On a film slitter rewinder (60 a year, dry hall), the right-hand side frame holds the shafts parallel and is hoisted on to a base at z 30. As y/z in mm, rearward and up from the floor below the winding shafts, it takes 140 mm spindle housings with 200 mm flanges at 0/500 and 0/1,270, each under 2.94 kN of rolls; UCF207 bearings at 650/887 and 880/907; 38 mm bushes at 250/810, 250/1,580, 457/1,025 and 750/1,040; an 85 mm eccentric at 877.15/1,017.18; 12 mm roller screws at 490/555, 490/1,325, 305/916 and 500/922; M16 ties at 890/480, 655/1,300 and 900/1,560; and a guide frame's M10 screws at y 996 and 1,040, z 1,243 and 1,313. M20 studs, 25 mm long, carry cylinders inside at 710/750, 710/1,520 and 900/1,165, and motor pillars outside, 185 mm from axes 363.3/500, 363.3/1,270 and 774.3/545.6, at 0°, 135° and 225° off the belt line.

Everything on this frame side has to lie parallel, so all bores should come from one datum. I use 60 mm S235 plate, flame-cut, stress-relieved, then bored and tapped on a portal mill. At 60 a year a casting pattern wouldn't pay.

A blind hole for an M20 stud is 38 mm deep and leaves 22 mm of plate, so studs can enter from either face. The front edge lies at y −110, 10 mm beyond the spindle flanges. The rear edge stands at 960 and steps out to 1,060 above z 850, because the guide frame's screws reach 1,040.

Five M16 threads and two dowel holes in the lower edge let the base hold the wall from below. The plate weighs 1.8 m² × 0.06 m × 7.85 t/m³ = 0.85 t before boring, so the top edge has two M24 threads for eye bolts, at y 340 and 720, either side of the centre of mass.

The part in FreeCAD (millimetres):

```python
"""Right wall, drawn lying on its inner face: x is the brief's y, y is its z, and z runs outward from the inner face."""

import math
import FreeCAD as App
import Part
from FreeCAD import Vector


def polar(r, angle, about=(0, 0)):
    return (about[0] + r * math.cos(math.radians(angle)), about[1] + r * math.sin(math.radians(angle)))


def shifted(about, offset, turn=0):
    return polar(offset[1], turn + 90, polar(offset[0], turn, about))


def heading(a, b):
    return math.degrees(math.atan2(b[1] - a[1], b[0] - a[0]))


def circle_of(d, count, start=0, about=(0, 0)):
    return [polar(d / 2, start + k * 360 / count, about) for k in range(count)]


def corners_of(width, height, about=(0, 0)):
    return [(about[0] + a * width / 2, about[1] + b * height / 2) for a in (-1, 1) for b in (-1, 1)]


def row_of(pitch, count, about=0):
    return [about + (k - (count - 1) / 2) * pitch for k in range(count)]


seat_fit = 0.02  # the holes for the guide frame's dowels are this much under size, for a press fit
sheet = 2
tee_rise = 14
stud_d = 20
stud_depth = 38
base_t = 30
wall_t = 60
top = 1640
right_front = -110
rear = 1060
low_rear = 960
rear_edge = [(low_rear, base_t), (low_rear, 790), (rear, 850)]
top_r = 25
shaft_z = (500, 1270)
shaft_at = [(0, z) for z in shaft_z]
sling_hole, sling_d = (172, 320), 36
window_size, window_at, exhaust_at = (110, 126), (346, 150), (615, 150)
tie_at = [(890, 480), (655, 1300), (900, 1560)]
sole_depth = 40
sole_screws = row_of(240, 5, (right_front + low_rear) / 2)
sole_dowels = [sole_screws[0] + 60, sole_screws[-1] - 60]
dowel_d, dowel_length, dowel_depth = 12, 40, 24
lifting_y, lifting_tap = (340, 720), (24, 50)  # eye bolts in the top of both walls, either side of the centre of mass
cover_screws = [(0, v) for v in row_of(146, 2)]
fitted_d = 12
idler_at = [shifted(at, (490, 55)) for at in shaft_at]
parting_at, grooved_at = (305, 916), (500, 922)
static_at = [(466, 705), (480, 1428)]
draw_at = (650, 887)
draw_d = 160
unit_square = 92
nip_pivot_at = (750, 1040)
nip_crank = 125
nip_pin_at = shifted(nip_pivot_at, (0, nip_crank))
nip_post_at = shifted(nip_pin_at, (150, 0))
nip_gap, nip_bar_size = 4, (15, 70)  # under the web a square face keeps fingers off the draw roller, and over it the knife casing
nip_bar_at = shifted(draw_at, (draw_d / 2 + nip_gap + nip_bar_size[0] / 2, 3 + nip_bar_size[1] / 2))
nip_bar_taps = [(0, v) for v in row_of(44, 2)]
nip_bar_screws = [shifted(nip_bar_at, spot) for spot in nip_bar_taps]
knife_at = (880, 907)
knife_d = 102
blade_d = 118
overlap = 0.75
blade_at = shifted(knife_at, (0, (knife_d + blade_d) / 2 - overlap))
throw = 3
eccentric_d = 85
eccentric_turn = -18
knife_port_d = 106
eccentric_at = polar(-throw, eccentric_turn, blade_at)
quadrant_swing = 45
quadrant_slot_r = 100
handle_d = 25
handle_turn = -28
casing_front = 814
casing_rear = 1052
casing_top = 1102
exit_slot, entry_slot = (957, 965), (891, 903)  # for the web: 8 high at 28 from the blades, and 12 high at 120 from the lower knives
nip_guard_y = 692
casing_path = [(nip_guard_y + 20, nip_pivot_at[1]), (nip_guard_y, nip_pivot_at[1]), (nip_guard_y, exit_slot[1] + 4), (casing_front, exit_slot[1]), (casing_front, casing_top),
               (casing_rear, casing_top), (casing_rear, entry_slot[0] + 2)]
apron_floor = 826
apron_rear = casing_rear + sheet
tab_hole = 18
tab_margin = 15
casing_tabs = [((casing_front, 1015), 180, row_of(50, 2)), ((apron_rear, casing_path[-1][1] + tab_margin), 180, [0])]  # root, the way that it points, screws along it
apron_tabs = [((910, apron_floor + sheet), -90, row_of(80, 2))]
casing_screws, apron_screws = ([shifted(at, (tab_hole, v), turn) for at, turn, row in tabs for v in row] for tabs in (casing_tabs, apron_tabs))
shield_top = casing_top + sheet
shield_at = (797, shield_top - handle_d / 2)
razor_at = (457, 1025)
knife_knob_at = polar(quadrant_slot_r, handle_turn + quadrant_swing / 2, eccentric_at)
housing_d = 140
housing_circle = 172
eye_at = [shifted(at, (190, dz)) for at in shaft_at for dz in (-95, 120)]
eye_screws = row_of(64, 2)
pivot_at = [shifted(at, (250, 310)) for at in shaft_at]
stay = (40, -48)
stay_at = [shifted(at, stay) for at in pivot_at]  # a cylinder pushes on each end of the stay, on a lever that grows with the frame's moment
layon_post_at = [shifted(at, (460, -60)) for at in pivot_at]  # full stroke lifts the roller clear of a 650 roll
bush_d = 38
cylinders = {"lay-on": (77, 20, 418, 50, 16, 25, True)}
cylinder_ports = {"lay-on": ((45, 110), (0, 1, 0))}  # from the rear eye, and their side
port_rise = 5
tee_at = [shifted(post, (u, cylinders["lay-on"][0] / 2 + port_rise + tee_rise + 1), heading(post, pin)) for post, pin in zip(layon_post_at, stay_at) for u in cylinder_ports["lay-on"][0]]
belt_centres = 363.3
jockey_at = (775, 845)
jockey_throw = 5
jockey_post_at = shifted(jockey_at, (jockey_throw, 0))
driven_at, motor_turn = [*shaft_at, draw_at], (0, 0, -70)
motor_at = [polar(belt_centres, turn, at) for at, turn in zip(driven_at, motor_turn)]
pillar_spots = [polar(185, angle) for angle in (0, 135, 225)]
pillar_at = [shifted(at, spot, turn) for at, turn in zip(motor_at, motor_turn) for spot in pillar_spots]
gantry_screws = [(485, 1560), (545, 1560), (515, 1612)]
guide_foot_at = (1018, 1278)
guide_screws, guide_dowels = corners_of(44, 70, guide_foot_at), [shifted(guide_foot_at, (0, v)) for v in row_of(90, 2)]
nozzle_bar_at = (835, 780)
lug_reach = 25
cabinet_lugs = [((y, top - sheet - lug_reach), 90) for y in (0, 800)]
din_screws = row_of(280, 2)
air_rail_at = (-40, 880)
earth_at = (-60, 300)
rod_d = 16
staple_sizes = {"Cable rail": (1000, 60)}
glue_gap = 0.1
wall_rail_at = (150, 900)
static_holes = [(520, 660), (440, 1385)]
wall_grommets = {  # places, hole and bore; slit to go round the bundle
    "Loom grommet": ([(800, 90)], 50, 28), "Air grommet": ([(815, 1300)], 25, 10.5), "Sensor grommet": ([(930, 1480)], 18, 4.8),
    "Gantry grommet": ([(620, 1590)], 25, 15), "Static grommet": (static_holes, 18, 5), "Hose grommet": (tee_at, 18, 12)}


def rounded(size, r, *spots):
    """A rectangular block with round corners, as thick as the wall, at each of the spots."""
    blocks = []
    for u, v in spots:
        block = Part.makeBox(size[0], size[1], wall_t, Vector(u - size[0] / 2, v - size[1] / 2, 0))
        blocks.append(block.makeFillet(r, [e for e in block.Edges if e.BoundBox.ZLength > wall_t / 2]))
    return blocks


def drill(spots, d, z0, z1):
    return [Part.makeCylinder(d / 2, abs(z1 - z0), Vector(u, v, min(z0, z1))) for u, v in spots]


def drill_edge(spots, d, y0, y1):
    """Upright holes in the middle of the wall's thickness."""
    return [Part.makeCylinder(d / 2, abs(y1 - y0), Vector(y, min(y0, y1), wall_t / 2), Vector(0, 1, 0)) for y in spots]


def wall_features(inner, outer):
    """The bores and holes that both walls get, bored as a pair; inner and outer are the z of the two faces."""
    inward = math.copysign(1, outer - inner)
    return [
        *drill([*pivot_at, nip_pivot_at, razor_at], bush_d, inner, outer),
        *drill([eccentric_at], eccentric_d, inner, outer),
        *drill([draw_at], 45, inner, outer),
        *drill([knife_at], 45 if inward > 0 else knife_port_d, inner, outer),  # with its bearing off, the knife rings come out through the left wall
        *drill([*idler_at, parting_at, grooved_at, shield_at], fitted_d, inner, outer),
        *drill([*static_at, nozzle_bar_at], 11, inner, outer),
        *drill(nip_bar_screws, 9, inner, outer),
        *drill(tie_at, 17.5, inner, outer),
        *drill([shifted(shaft_at[1], sling_hole)], sling_d, inner, outer),
        *drill([*gantry_screws, *guide_screws, knife_knob_at], 10, inner, inner + inward * 30),
        *drill([nip_post_at, *layon_post_at], stud_d, inner, inner + inward * stud_depth),
        *drill([spot for at in (draw_at, knife_at) for spot in corners_of(unit_square, unit_square, at)], 12, outer, outer - inward * 32),
        *drill(guide_dowels, dowel_d - seat_fit, inner, inner + inward * dowel_depth),
        *drill(apron_screws + casing_screws, 6, inner, inner + inward * 16),
        *drill_edge(lifting_y, lifting_tap[0], top, top - lifting_tap[1]),
    ]


corners = [(right_front, base_t), *rear_edge, (rear, top), (right_front, top)]
profile = Part.makePolygon([Vector(u, v, 0) for u, v in corners + corners[:1]])
wall = Part.Face(profile).extrude(Vector(0, 0, wall_t))
for u, r in ((rear, top_r), (right_front, 10)):
    corner = Vector(u, top, wall_t / 2)
    wall = wall.makeFillet(r, [e for e in wall.Edges if e.CenterOfMass.distanceToPoint(corner) < 0.01])

holes = wall_features(0, wall_t)
holes += rounded(window_size, 12, window_at, exhaust_at)
holes += drill_edge(sole_screws, 16, base_t, base_t + sole_depth)
holes += drill_edge(sole_dowels, dowel_d, base_t, base_t + dowel_depth)
holes += drill([shifted(window_at, spot) for spot in cover_screws], 6, wall_t, wall_t - 16)
holes += drill(shaft_at, housing_d, 0, wall_t)
holes += drill([spot for at in shaft_at for spot in circle_of(housing_circle, 6, 30, at)], 12, wall_t, wall_t - 32)
holes += drill([*pillar_at, jockey_post_at], stud_d, wall_t, wall_t - stud_depth)
holes += drill([at for at, _ in cabinet_lugs] + [earth_at], 8, wall_t, wall_t - 24)
holes += drill([shifted(air_rail_at, (0, v)) for v in din_screws], 5, wall_t, wall_t - 14)
holes += drill([(wall_rail_at[0], z) for z in row_of(staple_sizes["Cable rail"][0], 2, wall_rail_at[1])], rod_d + glue_gap, wall_t, wall_t - dowel_length)
holes += drill(eye_at, 18, 0, wall_t)
for spots, d, _ in wall_grommets.values():
    holes += drill(spots, d, 0, wall_t)
holes += drill([(y + u, z) for y, z in eye_at for u in eye_screws], 6, 0, 16)

result = wall.cut(holes)
Part.show(result)
```
